Inside a robot's base, a 45 mm bundle of cables rises on the vertical axis and twists by half a turn each way as the robot turns. This part holds the clamp at the bundle's fixed lower end. It hangs from the flat underside of an iron deck, which runs from 103 to 150 mm from the axis. Heads of M16 screws, 24 mm across, stand on that face on a 260 mm circle, two of them 15° to either side of the part's centre line. The clamp's seat is upright, 24.5 mm from the axis and centred 65 mm below the deck; its two M6 screws are 67 mm apart, side by side. Allow 150 N downward on the bundle. It is dry inside, and 1,500 a year are wanted.

The clamp sits almost on the axis, while the only face to screw to begins 103 mm out. A strip bent in steps bridges that cheaply: 5 mm mild steel, laser-cut, with three bends of 5 mm inside radius.

The foot is 36 mm wide, which leaves 3.6 mm to the screw head on each side. It takes two M6 screws in line, 116 and 139 mm from the axis. Below the heads the strip widens to 84 mm, so that the clamp's screws have 5.5 mm of metal beside them. They go into threads tapped straight through the sheet, so no nuts have to be held inside the base.

The foot is most stressed at its inner screw hole: 150 x 116 / 122 = 142 MPa, below the 235 MPa at which the steel yields.

CAD program (CadQuery, mm):

```python
"""Cable hanger. Holds the lower clamp on the robot's vertical axis; its foot passes between the heads of two M16 screws.

z runs up that axis, and the deck's underside is z = 185.
"""

import cadquery as cq

CLEAR = {4: 4.5, 6: 6.6, 8: 9, 10: 11, 12: 13.5, 16: 17.5, 20: 22}
J1_FACE = 215
DECK = 30
HANGER_T, HANGER_X, HANGER_HALF, HANGER_SCREWS = 5, 92, 42, [(116, 0), (139, 0)]
BUNDLES = {"Main": 45, "Arm": 36, "Branch": 27, "J2": 19, "Gripper": 16}
CLAMP_T = 2
CLAMP_EAR = 11
TWIST_Z = (120, 748)

top = J1_FACE - DECK
clamp_x = BUNDLES["Main"] / 2 + CLAMP_T
shelf = TWIST_Z[0] + 24 + HANGER_T / 2  # upper face of the middle run
web = HANGER_X - HANGER_T / 2  # the upright's face towards the axis

# Sheet bent along parallel lines
outer = [(web, top), (web + HANGER_T, shelf - HANGER_T), (clamp_x, shelf)]
inner = [(web + HANGER_T, top - HANGER_T), (web, shelf), (clamp_x + HANGER_T, shelf - HANGER_T)]

hanger = (
    cq.Workplane("XZ")
    .polyline([
        (148, top), outer[0], inner[1], outer[2], (clamp_x, TWIST_Z[0] - 14),
        (clamp_x + HANGER_T, TWIST_Z[0] - 14), inner[2], outer[1], inner[0], (148, top - HANGER_T),
    ])
    .close()
    .extrude(HANGER_HALF, both=True)
)
for corners, radius in ((outer, 2 * HANGER_T), (inner, HANGER_T)):
    for x, z in corners:
        hanger = hanger.edges(cq.selectors.NearestToPointSelector((x, 0, z))).fillet(radius)

for side in (-1, 1):
    hanger = hanger.cut(
        cq.Workplane("YZ", origin=(70, 0, 0))
        .polyline([(side * HANGER_HALF, 154), (side * 18, 172), (side * 18, 190), (side * HANGER_HALF, 190)])
        .close()
        .extrude(90)
    )

hanger = hanger.cut(
    cq.Workplane("XY", origin=(0, 0, 170)).pushPoints(HANGER_SCREWS).circle(CLEAR[6] / 2).extrude(20)
)

# clamp screws
clamp_spots = [(side * (BUNDLES["Main"] / 2 + CLAMP_EAR), 0) for side in (-1, 1)]
hanger = hanger.cut(
    cq.Workplane("YZ", origin=(clamp_x - 1, 0, TWIST_Z[0])).pushPoints(clamp_spots).circle(6 / 2).extrude(HANGER_T + 2)
)

result = hanger
```
